- Cushions the back of a gloved hand under the rigid plate of a finger exoskeleton.
- x runs from the knuckles to the wrist, y across the hand.
- Plate above: flat underside, from x 14 to 88. It is 87 mm wide as far as x 46, then narrows to 72 mm at x 62 and 66 mm at the wrist end.
- The gap between plate and glove is 1.5 mm.
- Straps press the plate down with an estimated 50 N while the fingers are held back.
- The glove slides in and out under the pad at every session.
- Skin-warm, sometimes damp with sweat.
- One per device, 30 a year.

The gap sets the thickness: the pad is cut from 1.5 mm foam sheet and glued to the plate. A simple cutting die does for a flat shape like this.

It measures 64 x 44 mm and lies from x 16 to 80. Spread over that area, 50 N comes to about 18 kPa, instead of bearing on the plate's edges. Soft open-cell foam goes flat under that and soaks up sweat, so the sheet is closed-cell EVA that takes at least 35 kPa to squeeze by a quarter. Under the straps it therefore keeps over 1.1 mm of its 1.5 mm.

The outline stays inside the plate all round: 2 mm at the front, 8 mm at the wrist end and over 11 mm at the sides. No foam sticks out past the plate, but the pad stands 1.5 mm below it, and the glove still meets its wrist-end edge on the way in. So the glue covers the pad's whole upper face, right out to the edge. Corners of 8 mm radius are harder to peel than square ones when the glove rubs past.

The model, in CadQuery:

```python
"""Back pad."""

import cadquery as cq

WEBBING = 1.5
PAD = (16, 80, 44)

# closed-cell EVA, at least 35 kPa to squeeze by a quarter; glued over its whole upper face
pad = (
    cq.Workplane("XY")
    .center((PAD[0] + PAD[1]) / 2, 0)
    .rect(PAD[1] - PAD[0], PAD[2])
    .extrude(WEBBING)
    .edges("|Z")
    .fillet(8)
)

result = pad
```
